Under the nose of a small classroom robot sits a free-running roller. Please design its holder, 3,000 a year.

Datum: the underside of the chassis board, straight above the roller's axis; x rearward, y sideways.

- **Roller:** axis 7.4 mm below the board. Barrel 21 mm long, curving from 11 mm in diameter at the middle to 7 mm at its ends, with a 3 mm stub, 3.2 mm long, at each end.
- **Floor:** 12.9 mm below the board; stay at least 2 mm off it.
- **Board:** 1.6 mm thick, with 2.6 mm holes at x 7.5, y ±7.5 and 2.15 mm holes at x 3.5, y ±12.

The roller carries at most 2.2 N and slides sideways when the robot turns. Pupils pull it out to remove hair and lint, so it must come out and go back without tools.

The roller has to snap in and out many times, so I choose moulded acetal, which springs well and lets the stubs run dry.

Two cheeks, 3 mm thick, stand 21.6 mm apart and leave the barrel 0.3 mm at each end. They are 10.2 mm high and end 2.7 mm above the floor.

Each cheek separates carrying from snapping. The stub bears on a rigid central pillar, 1.8 mm wide, in a 3.2 mm seat. Slits on both sides free two jaws, which close to a 2.0 mm throat beyond the stub. Each jaw opens 0.5 mm. At 2.2 mm thick and about 6.7 mm long it strains 1.5 × 2.2 × 0.5 / 6.7² = 3.7 %, which acetal takes for short moments. The push-in force is to be tested.

Two pegs set the fork square to the board, and two bosses behind the roller take 2.2 mm tapping screws from above. The seats need a slide from each side of the mould.

The model, in FreeCAD:

```python
"""Roller fork. Z = 0 lies against the chassis; the cheeks point to +Z."""

import FreeCAD as App
import Part
from FreeCAD import Vector
from math import radians, sqrt, tan

SIDES = (-1, 1)
DRAFT, ROOT_R, EDGE = 1, 0.4, 0.3  # mould draft in degrees; blend at the root of a moulded wall; lead-in of pegs and screw holes
TAPPING_PILOT = 1.75
PEG_D = 2
PEG_L = 1.4
TYRE_D = 43
AXLE_Z = TYRE_D / 2
MOTOR_H = 12
BED_T = 1
SCREW_BOSS_D = 4.8
SCREW_BOSS_H = 6.5
BOARD_T = 1.6
DECK = AXLE_Z - MOTOR_H / 2 - BED_T
KEEL = DECK - BOARD_T
ROLLER_D = 11
ROLLER_L = 21
STUB_D = 3
FORK_L, FORK_BASE, CHEEK_T, CHEEK_H, CHEEK_R, FORK_PLAY, FORK_THROAT = 8.4, 1.5, 3, 10.2, 1.5, 0.3, 2
SEAT_W, JAW_SLIT, JAW_ROOT = 1.8, 1.1, 2
FORK_SCREW_X, FORK_SCREW_Y, FORK_PEG_X, FORK_PEG_Y = 7.5, 7.5, 3.5, 12


def rounded_outline(z, *corners):
    """A wire at height z through square corners (x, y, radius)."""
    points = [Vector(x, y, z) for x, y, radius in corners]
    arcs = []
    for i, corner in enumerate(points):
        radius = corners[i][2]
        before = (points[i - 1] - corner).normalize() * radius
        after = (points[(i + 1) % len(points)] - corner).normalize() * radius
        middle = corner + (before + after) * (1 - sqrt(0.5))
        arcs.append(Part.Arc(corner + before, middle, corner + after))
    edges = []
    for i, arc in enumerate(arcs):
        following = arcs[(i + 1) % len(arcs)]
        edges.append(arc.toShape())
        edges.append(Part.LineSegment(arc.EndPoint, following.StartPoint).toShape())
    return Part.Wire(edges)


def rectangle(x, y, z):
    """A rectangular wire at height z, x by y, centred on the Z axis."""
    return Part.makePolygon([
        Vector(-x / 2, -y / 2, z),
        Vector(x / 2, -y / 2, z),
        Vector(x / 2, y / 2, z),
        Vector(-x / 2, y / 2, z),
        Vector(-x / 2, -y / 2, z),
    ])


def screw_boss(height):
    """A drafted boss for a 2.2 tapping screw, standing on Z = 0."""
    r = SCREW_BOSS_D / 2
    return Part.makeCone(r + 0.05, r + 0.05 - height * tan(radians(DRAFT)), height)


def screw_pilot():
    """The hole in a boss, with its lead-in at Z = 0."""
    r = TAPPING_PILOT / 2
    lead_in = Part.makeCone(r + EDGE, r, EDGE)
    return lead_in.fuse(Part.makeCylinder(r, SCREW_BOSS_H - EDGE, Vector(0, 0, EDGE)))


def wall_roots(part):
    """The edges where walls and bosses rise from a base plate."""
    floor = [f for f in part.Faces
             if isinstance(f.Surface, Part.Plane) and abs(f.CenterOfMass.z - FORK_BASE) < 1e-5][0]
    outer = floor.OuterWire
    return [edge for root in floor.Wires if not root.isSame(outer) for edge in root.Edges]


def peg(length=PEG_L):
    """A locating peg on Z = 0, with draft and a lead-in."""
    r = PEG_D / 2
    tip = r - length * tan(radians(DRAFT))
    shank = Part.makeCone(r, tip, length - EDGE)
    return shank.fuse(Part.makeCone(tip, tip - EDGE, EDGE, Vector(0, 0, length - EDGE)))


FORK_AXLE, FORK_IN = KEEL - ROLLER_D / 2, ROLLER_L / 2 + FORK_PLAY


def fork_keyhole():
    """In X and Z: a stub axle bears on a rigid seat, and the two halves of the cheek snap over it."""
    t, lead = FORK_THROAT / 2, FORK_AXLE + STUB_D / 2
    mouth = t + (CHEEK_H - lead) * tan(radians(25))
    y, through = -ROLLER_L, Vector(0, 2 * ROLLER_L, 0)
    bore = Part.makeCylinder(STUB_D / 2 + 0.1, 2 * ROLLER_L, Vector(0, y, FORK_AXLE), Vector(0, 1, 0))
    throat = Part.makePolygon([
        Vector(-t, y, FORK_AXLE),
        Vector(t, y, FORK_AXLE),
        Vector(t, y, lead),
        Vector(mouth, y, CHEEK_H),
        Vector(-mouth, y, CHEEK_H),
        Vector(-t, y, lead),
        Vector(-t, y, FORK_AXLE),
    ])
    tools = [Part.Face(throat).extrude(through)]
    r = JAW_SLIT / 2
    low, high = JAW_ROOT + r, FORK_AXLE - r
    for side in SIDES:
        x = side * (SEAT_W + JAW_SLIT) / 2
        slit = Part.Wire([
            Part.Arc(Vector(x - r, y, low), Vector(x, y, low - r), Vector(x + r, y, low)).toShape(),
            Part.LineSegment(Vector(x + r, y, low), Vector(x + r, y, high)).toShape(),
            Part.Arc(Vector(x + r, y, high), Vector(x, y, high + r), Vector(x - r, y, high)).toShape(),
            Part.LineSegment(Vector(x - r, y, high), Vector(x - r, y, low)).toShape(),
        ])
        tools.append(Part.Face(slit).extrude(through))
    return bore.multiFuse(tools).removeSplitter()


front, rear, w = -FORK_L / 2 - 0.7, FORK_SCREW_X + SCREW_BOSS_D / 2 + 0.6, FORK_IN + CHEEK_T + 0.7
d = FORK_BASE * tan(radians(DRAFT))
fork = Part.makeLoft([
    rounded_outline(0, (front, -w, 1), (rear, -w, 4), (rear, w, 4), (front, w, 1)),
    rounded_outline(FORK_BASE, (front + d, -w + d, 1 - d), (rear - d, -w + d, 4 - d),
                    (rear - d, w - d, 4 - d), (front + d, w - d, 1 - d)),
], True, True)

d = CHEEK_H * tan(radians(DRAFT * 0.6))
cheek = Part.makeLoft([
    rectangle(FORK_L, CHEEK_T, 0),
    rectangle(FORK_L - 2 * d, CHEEK_T - 2 * d, CHEEK_H),
], True, True)
fork = fork.multiFuse([cheek.translated(Vector(0, side * (FORK_IN + CHEEK_T / 2), 0)) for side in SIDES])
fork = fork.removeSplitter()

cheek_tops = [e for e in fork.Edges
              if abs(e.CenterOfMass.z - CHEEK_H) < 1e-5
              and abs(e.Vertexes[0].X - e.Vertexes[-1].X) < 1e-5]
fork = fork.makeFillet(CHEEK_R, cheek_tops)
fork = fork.cut(fork_keyhole())

screws = [Vector(FORK_SCREW_X, side * FORK_SCREW_Y, 0) for side in SIDES]
fork = fork.multiFuse([screw_boss(SCREW_BOSS_H).translated(p) for p in screws]).removeSplitter()
for p in screws:
    fork = fork.cut(screw_pilot().translated(p))
fork = fork.removeSplitter()
fork = fork.makeFillet(ROOT_R, wall_roots(fork))

down = peg().rotated(Vector(0, 0, 0), Vector(1, 0, 0), 180)
fork = fork.multiFuse([down.translated(Vector(FORK_PEG_X, side * FORK_PEG_Y, 0)) for side in SIDES])

result = fork.removeSplitter()
Part.show(result)
```
